- Closes the open end of a telescopic bar on a leg exerciser and ends the inner rod's travel.
- Tube: polished stainless 304, 18 mm outside, 15 mm bore, cut square. That end is the datum.
- A flat lever is welded along the top of the tube. Its foot reaches 1.2 mm past the end, level with the tube's outside.
- Inside, the rod's plastic tip meets this part with a flat ring, 9.4 mm inside and 13.7 mm outside.
- If a clamp slips, the drive's full 392 N can arrive here.
- No gap may hold dirt, no edge may catch skin, and it must never come loose.
- Two per machine, 800 a year.

A plain disc is enough. It is 18 mm across, the same as the tube, so it welds round the rim and polishes flush with it. A larger disc would foul the lever's foot, which lies level with the tube's outside. One that fits inside the bore would leave a groove to clean.

The rod's tip pushes the disc outward, against its weld, so the disc is loaded mostly in bending. Take it as a plate 2 mm thick, held only at its 18 mm rim and pushed on the ring's mean circle of 11.6 mm: the stress is 0.37 x 392 / 2² = 36 MPa, and 304 yields at some 200 MPa. Shear over the 15 mm circle adds little: 392 / (π x 15 x 2) = 4 MPa. The thickness is there for the weld: it is near the tube's 1.5 mm wall, so both edges melt alike.

Stainless 304 matches the tube in weld and colour. The disc is laser cut from sheet and tumbled before welding.

The part in CadQuery (millimetres):

```python
"""Bar cap."""

import cadquery as cq

BAR_D = 18
BAR_CAP_T = 2

result = cq.Workplane("XY").circle(BAR_D / 2).extrude(BAR_CAP_T)
```
